Two laminate plates of a small quadcopter are held 24 mm apart by four of these posts, each taking an M3 screw through either plate. Soft holders are pushed along the post from its upper end and grip its outside; their bores will be made to suit. The worst-placed post sees 18 N along its axis and 200 N·mm of bending when the battery is unplugged, and a circuit board's edge passes 4.8 mm from its axis. Weight counts on an aircraft, and dust and damp grass are normal. Yearly need: 8,000.

A post this small is governed by its thread, so I start with M3 and leave a 1 mm wall: 5 mm outside diameter. That also stays 2.3 mm clear of the circuit board.

At the threaded section the modulus is 10.7 mm³. Bending gives 200 / 10.7 = 19 MPa and the axial load about 1.4 MPa, far below the 240 MPa or more at which 6061-T6 yields. Steel would do nothing more here and weigh nearly three times the 0.9 g.

The post is turned from bar and anodised against damp. Each end is drilled 10 mm deep and threaded for 7.5 mm, two and a half screw diameters. This leaves 4 mm of solid metal in the middle. A 0.3 mm chamfer on both outer edges guides the soft holders on.

CAD program (build123d, mm):

```python
"""Standoff."""

import math
from build123d import *

POST_D = 5
POST_L = 24
POST_THREAD = 7.5
POST_DRILL = 10
POST_BREAK = 0.3
M3 = 3
M3_PITCH = 0.5


def section(points):
    """A half section (radius, z) to revolve about z."""
    with BuildSketch(Plane.XZ) as half:
        Polygon(*points, align=None)
    return half.sketch


r, core = POST_D / 2, (M3 - M3_PITCH) / 2
end = [(0, POST_DRILL), (core, POST_DRILL - core * math.tan(math.radians(31))), (core, POST_THREAD), (M3 / 2, POST_THREAD), (M3 / 2, 0), (r - POST_BREAK, 0), (r, POST_BREAK)]
with BuildPart() as post:
    revolve(section(end + [(x, POST_L - z) for x, z in reversed(end)]), Axis.Z)

result = post.part
```
